The arm that carries one side of a ladle is so far a single upright plate, 16 mm thick and 545 high at its root. It is strong downwards but weak sideways. Add the floor that stiffens it and closes it from below.

Datum: x from the vehicle's centreline, y from the root plate's front face, z from the tilt axis.

- The upright plate's outer face is at x 466.
- A chain inside the arm sweeps down to z −104.
- The sheet cover's inner face is at x 648 up to y 685, then at x 708 to the end at y 1035. Four M6 screws hold it, at z −125.5 and y 148, 283, 417 and 552.
- Beyond y 700 a bearing and cylinder reach out to x 688.

Sideways, allow 1.6 kN at y 860. Spatter and hot dust fall all round. 24 a year.

Alone, the upright plate would bend sideways by more than 8 mm under 1.6 kN at 860 mm, even if it kept its full root height. A horizontal plate turns the same load into bending in its own plane.

I use 15 mm S355, 182 mm wide from the upright plate to the cover. Its stiffness is 15 × 182³ / 12 = 7.5 million mm⁴, and the deflection drops to about 0.2 mm. It is welded to the root and along the upright plate.

The top lies at z −118, 14 mm below the chain. The thickness also suits the cover: M6 threads, 18 deep, sit in the middle of the outer edge with 4.5 mm of steel above and below.

From y 693 the floor widens to x 704, so it closes the arm under the bearing and cylinder. There it stays 4 mm inside the cover. It ends at y 1015. Apart from the four threads it is one flat cut blank.

The model, in CadQuery:

```python
"""Arm floor.

x is from the vehicle's centreline. The root plate's front face is at y 1515 here, and z 0 is the floor's underside, 133 below the tilt axis.
"""

import cadquery as cq

BACK_Y = 1465
BACK_T = 25
ROOT_Y = BACK_Y + BACK_T
ROOT_T = 25
ARM_X = 450
ARM_T = 16
ARM_FLOOR_T = 15
ARM_END = 2530
SHIELD_X = 650
SHIELD_TIP_X = 710
SHIELD_JOG = 2200
SHIELD_T = 2
SHIELD_SCREW_Y = (1663, 1798, 1932, 2067)

edge = SHIELD_X - SHIELD_T
part = (
    cq.Workplane("XY")
    .polyline([
        (ARM_X + ARM_T, ROOT_Y + ROOT_T),
        (edge, ROOT_Y + ROOT_T),
        (edge, SHIELD_JOG + 8),
        (SHIELD_TIP_X - 6, SHIELD_JOG + 8),
        (SHIELD_TIP_X - 6, ARM_END),
        (ARM_X + ARM_T, ARM_END),
    ])
    .close()
    .extrude(ARM_FLOOR_T)
    .edges("|Z and >X")
    .fillet(5)
)
bores = (
    cq.Workplane("YZ", origin=(edge, 0, ARM_FLOOR_T / 2))
    .pushPoints([(y, 0) for y in SHIELD_SCREW_Y])
    .circle(6 / 2)
    .extrude(-18)
)

result = part.cut(bores)
```
